One wheel of a pool robot carries four magnets that trip a sensor as it turns. They rust quickly if pool water reaches them. Close their sockets for good.

Each socket is a round polypropylene post, 15.6 mm across, open at one end. Measured from that open end inward, the bore is 12.45 mm, with a small chamfer at its mouth, and the magnet, 12 mm across and 6 mm thick, should sit with its near face 1 mm deep. It must not rattle. Outward there is at least 3 mm before the wheel would touch the tray beside it.

The wheel runs at 3 m depth, so expect 30 kPa from outside, in chlorinated water at up to about 35 °C. The sensor works through this side; nothing magnetic may lie between.

Four per robot make 120,000 a year, so the joint has to be quick.

Welding is quick and needs no glue or seal, but only like plastics weld well, so the lid is polypropylene, the same as the socket.

It is a disc of 15.6 mm, flush with the post, which gives a welding face about 1.3 mm wide round the bore's chamfer. At 1 mm thick it carries the depth easily: 1.24 x 0.03 MPa x 6.45²/1² is 1.5 MPa. It also leaves at least 2 mm to the tray.

A ring on its inner face does two jobs. It is 12.1 mm across at its foot and 12 mm at its end, so it centres the lid in the bore before welding, and it bears on the magnet through three pips, to keep it from rattling. The ring is hollow and about as thick as the disc, so the moulding has no heavy middle to sink. The chamfer at the bore's mouth helps it find the hole.

The weld is ultrasonic. On a flat face it would have no edge to melt first and might leak, so the welding face has a pointed ridge all round, 14.2 mm across, 0.5 mm high and 0.6 mm wide at its foot, which melts as the lid goes down. Polypropylene sets fast, though, so the melt may not close all the way round. Before production, weld a trial batch and hold it under water with a vacuum of 30 kPa above; a leak shows as bubbles.

A plain ring, 1 mm long, would meet the magnet with nothing to spare: a magnet 0.1 mm too thin would rattle, and one 0.1 mm too thick would hold the weld open. So the ring is 0.8 mm long, and the three pointed pips on its end are 0.4 mm high. They crush on the magnet and take up nearly 0.2 mm either way.

Until it melts, the ridge holds the lid 0.5 mm up, with only 0.3 mm of the ring in the bore. There the ring's end, at 12 mm, lets the lid stray about 0.2 mm. An end of 11.5 mm would let it stray nearly 0.5 mm, and the ridge's foot would overhang the welding face.

The model, in FreeCAD:

```python
"""Magnet lid. Welded on a socket, it shuts the magnet in and keeps the pool's water off it.
z = 0 is the lid's outer face, and z runs into the socket, whose open end lies at z = 1 once the ridge has melted."""

import FreeCAD as App
import Part
from FreeCAD import Vector

MAGNET = (12, 6)
MAGNET_Z = 2
MAGNET_SOCKET_D, MAGNET_LID_T = 15.6, 1
RIDGE_D, RIDGE_W, RIDGE_H = 14.2, 0.6, 0.5  # pointed, so that it melts first and makes the weld
PIPS, PIP_D, PIP_H = 3, 0.6, 0.4  # on the ring's end; they crush on the magnet


def turn(profile):
    """Revolves a profile of (r, z) corners about Z."""
    points = [Vector(x, 0, z) for x, z in profile]
    face = Part.Face(Part.makePolygon(points + points[:1]))
    return face.revolve(Vector(0, 0, 0), Vector(0, 0, 1), 360)


r, plug = MAGNET_SOCKET_D / 2, MAGNET[0] / 2 + 0.05
ridge, end = RIDGE_D / 2, MAGNET_Z - PIP_H / 2  # the pips reach as far past the magnet's face as the ring stops short of it
lid = turn([(0, 0), (r - 0.05, 0), (r, MAGNET_LID_T), (ridge + RIDGE_W / 2, MAGNET_LID_T), (ridge, MAGNET_LID_T + RIDGE_H), (ridge - RIDGE_W / 2, MAGNET_LID_T),
            (plug, MAGNET_LID_T), (plug - 0.05, end), (plug - 1.2, end), (plug - 1.3, MAGNET_LID_T), (0, MAGNET_LID_T)])
pip = Part.makeCone(PIP_D / 2, 0.05, PIP_H, Vector(plug - 0.75, 0, end))
pips = [pip.rotated(Vector(0, 0, 0), Vector(0, 0, 1), k * 360 / PIPS) for k in range(PIPS)]

result = lid.multiFuse(pips).removeSplitter()
Part.show(result)
```
